Needed: the lower rear cover of a mobile robot, 50 a year. It hides the battery bay, backs a soft safety bumper and comes off for service.

Heights are from the floor, x from the centre plane.
- The base is 586 mm wide. Its side covers end 36.5 mm ahead of the rear face.
- A floor plate has its top at 216.5 and three M4 threads at x 0 and ±180, 15 mm inside the rear face.
- Scanners look out at 233; stay below 223, screw heads included.
- Keep at least 25 mm off the floor.
- A steel rail stands behind the cover from 50 to 100, with M4 threads at 91, x 0 and ±180.
- The bumper, 44 mm high, is taped on from 42 to 86 and wraps round both corners. Its lead enters at 64, 160 mm left of the centre plane as seen from behind, and goes on through an 8 mm lined hole in the rail.
- A charging block 90 x 40 mm comes through, centred at 130.

The rail behind takes any bump, so the cover itself can be thin: 1.52 mm DC01, laser-cut, brushed, bent and painted.

It is a shallow U, 586 mm wide, with 36 mm returns that stop 0.5 mm short of the side covers. The corners have a 16 mm outer radius, so the bumper can follow them without a kink.

A 24 mm flange along the top lies on the floor plate and takes three M4 screws. Flange and round corners cannot be bent from one continuous edge, so the flange is 514 mm long and a 2 mm relief parts it from the corner at each end. The cover reaches from 30 to 218 mm; button heads end at 220, below the scanners' view.

Three more screws at 91 mm clamp it to the rail just above the bumper, where a key reaches them with the bumper in place. The charging window is 92 x 42 mm, 1 mm clear all round. An 8 mm hole passes the bumper's lead.

The part in CadQuery (millimetres):

```python
"""Rear skirt. The origin lies on the floor under the middle of the base; the outer face is at y = -418 and looks to -y, so that +x is on the right as seen from behind."""

import cadquery as cq

SKIN = 1.52
CLEAR = {2: 2.4, 2.5: 2.9, 3: 3.4, 4: 4.5, 5: 5.5, 6: 6.6, 8: 9, 10: 11}
BASE_W = 586
BASE_L = 836
CORNER = 16
GROUND = 30
MID_TOP = 216.5  # top of the floor plate
SKIRT_TOP = MID_TOP + SKIN
RETURN = 36
LIP = 24
END_SCREWS = (-180, 0, 180)
RIM_IN = 15
BUMPER_Z = 42
BUMPER_H = 44
BUMPER_SCREW_Z = 91
BUMPER_LEAD_X = -160
CHARGER = (120, 40)
CHARGER_Z = 130

back = -BASE_L / 2
half = BASE_W / 2 - RETURN
relief = SKIRT_TOP - 3.5 * SKIN
height = SKIRT_TOP - GROUND


def block(inset):
    """The space inside the cover's outline, with its two corners at -y rounded."""
    return (
        cq.Workplane("XY", origin=(0, back + inset, GROUND))
        .box(BASE_W - 2 * inset, RETURN - inset, height, centered=(True, False, False))
        .edges("|Z and <Y")
        .fillet(CORNER - inset)
    )


# The cover runs along the base's end and round its corners
skirt = block(0).cut(block(SKIN))

# Reliefs part the flange from the corners
skirt = skirt.cut(
    cq.Workplane("XY", origin=(0, back + SKIN / 2, relief))
    .box(2 * (half + 2), 4, SKIRT_TOP - relief, centered=(True, True, False))
)

# A flange along the top
flange = (
    cq.Workplane("YZ")
    .moveTo(back, relief)
    .lineTo(back, SKIRT_TOP - 2 * SKIN)
    .tangentArcPoint((back + 2 * SKIN, SKIRT_TOP), relative=False)
    .lineTo(back + LIP, SKIRT_TOP)
    .lineTo(back + LIP, SKIRT_TOP - SKIN)
    .lineTo(back + 2 * SKIN, SKIRT_TOP - SKIN)
    .tangentArcPoint((back + SKIN, SKIRT_TOP - 2 * SKIN), relative=False)
    .lineTo(back + SKIN, relief)
    .close()
    .extrude(half, both=True)
)
skirt = skirt.union(flange)

flange_holes = (
    cq.Workplane("XY", origin=(0, 0, SKIRT_TOP + SKIN))
    .pushPoints([(x, back + RIM_IN) for x in END_SCREWS])
    .circle(CLEAR[4] / 2)
    .extrude(-3 * SKIN)
)
skirt = skirt.cut(flange_holes)

# Openings in the outer face: charger, bumper lead and bumper screws
outside = cq.Workplane("XZ", origin=(0, back, 0))
window = (
    outside.center(0, CHARGER_Z)
    .rect(CHARGER[0] - 28, CHARGER[1] + 2)
    .extrude(3, both=True)
    .edges("|Y")
    .fillet(2)
)
lead = (
    outside.pushPoints([(BUMPER_LEAD_X, BUMPER_Z + BUMPER_H / 2)])
    .circle(8 / 2)
    .extrude(3, both=True)
)
bumper_screws = (
    outside.pushPoints([(x, BUMPER_SCREW_Z) for x in END_SCREWS])
    .circle(CLEAR[4] / 2)
    .extrude(3, both=True)
)
skirt = skirt.cut(window).cut(lead).cut(bumper_screws)

result = skirt
```
